Two of these upright plates run the length of a toy excavator's chassis and carry its axles, which makes 40,000 a year. Measured from the nose (x) and the table (z), in mm, 3 mm axles turn at x 12 and 104, z 15; 2.5 mm thick end plates with 9.25 × 2.75 slots at z 29 face it at x 5 and 111; two cross plates bring 9 × 2.5 tabs at x 36 and 80, z 34; a floor plate, as thick, with such a slot at x 58 lies against it from below at z 23.5; and a 6 × 12 steel bar must rest on it at x 105 to 111, z 33.75. Screw heads hang down to z 44.3 above it, an axle can press up on it with 90 N, the toy should be light, and it must come apart without glue.

One flat plate can hold both axles in line, so I laser-cut it from 2.5 mm plywood. Its body runs from z 23.5 to 43.5, which clears the screw heads by 0.8 mm.

The axles lie lower than the body, so two lobes of 4.5 mm radius reach down to them. The 3.4 mm holes let a 3 mm axle run freely and leave 2.8 mm of wood round it. Under 90 N the bearing pressure is 90 / (3 × 2.5) = 12 MPa, which needs a test.

The tail is cut down to z 33.75 as a step for the steel bar. Tabs at both ends and below have slits for 2 mm screws. The cross plates' tabs go into plain slots.

Two windows save weight. They leave strips as thin as 2.8 mm, which are the weak places and need a load test.

The model, in build123d:

```python
"""Rail, drawn flat: x runs from the nose, y is the height above the table (z in the brief), and the thickness runs along z."""

from math import acos, atan2, cos, degrees, radians, sin
from build123d import *

SHEET = 2.5  # basswood model plywood
PLAY = 0.25  # a slot over its tab
TAB = 9
TAB_SHORT = 0.3  # a tab ends under the face, so that the screw's head clamps the slotted plate
LEAD_IN = 0.4
SLIT_W, SLIT_DEPTH = 1.3, 5.7  # the screw bites in the slit's cheeks
WEB = 2.5  # from the chassis's nose or tail to the outer face of the end plate
CORNER = 2
AXLE_RUN_D = 3.4
LENGTH = 116
MIDDLE = LENGTH / 2
DECK_Z = 46
END_X = (WEB + SHEET / 2, LENGTH - WEB - SHEET / 2)
RAIL_TAB_Z = 29
RAIL_Z, RAIL_TOP, RAIL_LOBE_R, RAIL_LOBE_HALF = 23.5, 43.5, 4.5, 7
RAIL_WINDOWS = (((21, 33.5), (19, 13)), ((MIDDLE, 35), (35, 11)))  # centre and size; they leave the kit's mass to the tail
CROSS_X, CROSS_TAB_Z = (MIDDLE - 22, MIDDLE + 22), 34
WEIGHT_T = 6
WEIGHT_H = 12
WEIGHT_AT = Vector(END_X[1] - SHEET / 2 - WEIGHT_T / 2, DECK_Z - PLAY - WEIGHT_H / 2)
WHEELBASE = 92
AXLE_X = (MIDDLE - WHEELBASE / 2, MIDDLE + WHEELBASE / 2)
WHEEL_D = 30
AXLE_Z = WHEEL_D / 2


def toward(angle):
    return Vector(cos(radians(angle)), sin(radians(angle)))


def heading(a, b):
    return degrees(atan2((b - a).Y, (b - a).X))


def tangent(centre, radius, point, side):
    """Where a line from point touches the circle."""
    return centre + toward(heading(centre, point) + side * degrees(acos(radius / (point - centre).length))) * radius


def outline(*corners):
    with BuildLine(mode=Mode.PRIVATE) as line:
        Polyline(*corners, close=True)
    face = Face(line.wire())
    add(face if face.normal_at().Z > 0 else -face)


def tabs(points, angle, screwed=True):
    """Tabs that stand on the edge at points and point toward angle."""
    high, half = SHEET - TAB_SHORT, TAB / 2
    with Locations(*[Location(Vector(p), angle) for p in points]):
        Polygon((0, -half), (high - LEAD_IN, -half), (high, LEAD_IN - half), (high, half - LEAD_IN), (high - LEAD_IN, half), (0, half), align=None)
        if screwed:
            with Locations((SHEET, 0)):
                SlotOverall(2 * SLIT_DEPTH, SLIT_W, mode=Mode.SUBTRACT)


def slots(points, angle=0):
    with Locations(*points):
        Rectangle(TAB + PLAY, SHEET + PLAY, rotation=angle, mode=Mode.SUBTRACT)


def holes(points, diameter):
    with Locations(*points):
        Circle(diameter / 2, mode=Mode.SUBTRACT)


def window(centre, size):
    with Locations(centre):
        RectangleRounded(*size, CORNER, mode=Mode.SUBTRACT)


# Carries both axles, and the counterweight on the step at its tail
front, back = END_X[0] + SHEET / 2, END_X[1] - SHEET / 2
step = WEIGHT_AT - Vector(WEIGHT_T / 2 + PLAY, WEIGHT_H / 2)
with BuildPart() as rail:
    with BuildSketch():
        outline((front, RAIL_Z), (back, RAIL_Z), (back, step.Y), step, (step.X, RAIL_TOP), (front, RAIL_TOP))
        for x in AXLE_X:
            axle, left, right = Vector(x, AXLE_Z), Vector(x - RAIL_LOBE_HALF, RAIL_Z), Vector(x + RAIL_LOBE_HALF, RAIL_Z)
            outline(left, tangent(axle, RAIL_LOBE_R, left, 1), tangent(axle, RAIL_LOBE_R, right, -1), right)
            with Locations(axle):
                Circle(RAIL_LOBE_R)
        holes([(x, AXLE_Z) for x in AXLE_X], AXLE_RUN_D)
        slots([(x, CROSS_TAB_Z) for x in CROSS_X], 90)
        tabs([(front, RAIL_TAB_Z)], 180)
        tabs([(back, RAIL_TAB_Z)], 0)
        tabs([(MIDDLE, RAIL_Z)], -90)
        for centre, size in RAIL_WINDOWS:
            window(centre, size)
    extrude(amount=SHEET)

result = rail.part
```
